- A motor's rotor has twelve open fan bays on its underside. This part closes them, so that air enters near the hub and leaves at the rim.
- Datum: motor axis, and the flat underside of the vanes.
- Bays: 30° apart, from radius 20 to 41.3 mm, between radial vanes 1.5 mm thick. One vane lies at 0°.
- Centre: a 22 mm boss passes through.
- Rim: a bore of 82.6 mm surrounds it.
- Tapped M2.5 holes at radius 16 mm, at 66°, 114°, 246° and 294°.
- Stationary coil ends, all outside radius 29 mm, begin 2 mm below the datum face and must stay clear.
- It turns with the rotor at up to 8,000 rpm, in either direction, in damp air.
- 1,000 wanted each year.

Only 2 mm separates the vanes from the coils, so this is a flat sheet 1 mm thick, which leaves 1 mm of running clearance. It needs no bends. 5052-H32 is light, resists damp and cuts cleanly by laser. It is tumbled and anodised afterwards.

Each bay gets one oval inlet, 7.5 mm wide and 10.3 mm long, centred between its vanes at radius 23 mm. That is close against the hub, so the air travels most of the vane's length and gains the most pressure. Together the twelve openings measure about 780 mm², of which the hub's edge covers less than a tenth.

The disc is 82 mm across and clears the bore around it by 0.3 mm. Its 22.3 mm centre hole locates it on the boss. The four screw holes are 2.9 mm, and their screws pull the plate against the solid hub. The screws' heads stand 1.4 mm below the plate, but within radius 18.4 mm, so they turn inside the ring of coils.

CAD program (CadQuery, mm):

```python
"""Fan plate. z = 0 is the face toward the coils; the face at z = 1 lies against the vanes."""

import math

import cadquery as cq

BOSS_D = 22
VANES = 12  # radial, for either way of turning
FAN_PLATE_D = 82
FAN_PLATE_T = 1
FAN_PLATE_PLAY = 0.3
INLET_PCD = 46
INLET_W = 7.5
INLET_ARC = 7
FAN_SCREW_PCD = 32
FAN_SCREW_ANGLE = 66
FAN_SCREW_HOLE = 2.9


def polar(r, angle):
    return cq.Vector(r * math.cos(math.radians(angle)), r * math.sin(math.radians(angle)), 0)


FAN_HOLES = [polar(FAN_SCREW_PCD / 2, angle) for angle in (FAN_SCREW_ANGLE, 180 - FAN_SCREW_ANGLE, 180 + FAN_SCREW_ANGLE, -FAN_SCREW_ANGLE)]


def inlet():
    middle = 180 / VANES
    start, end = middle - INLET_ARC / 2, middle + INLET_ARC / 2
    r = INLET_PCD / 2
    r_in, r_out = r - INLET_W / 2, r + INLET_W / 2
    first = polar(r_in, start)
    return (
        cq.Workplane("XY")
        .moveTo(first.x, first.y)
        .threePointArc(polar(r_in, middle), polar(r_in, end))
        .threePointArc(polar(r, end) + polar(INLET_W / 2, end + 90), polar(r_out, end))
        .threePointArc(polar(r_out, middle), polar(r_out, start))
        .threePointArc(polar(r, start) + polar(INLET_W / 2, start - 90), first)
        .close()
        .extrude(FAN_PLATE_T)
    )


plate = (
    cq.Workplane("XY")
    .circle(FAN_PLATE_D / 2)
    .circle((BOSS_D + FAN_PLATE_PLAY) / 2)
    .extrude(FAN_PLATE_T)
    .pushPoints(FAN_HOLES)
    .circle(FAN_SCREW_HOLE / 2)
    .cutThruAll()
)
for i in range(VANES):
    plate = plate.cut(inlet().rotate((0, 0, 0), (0, 0, 1), i * 360 / VANES))

result = plate
```
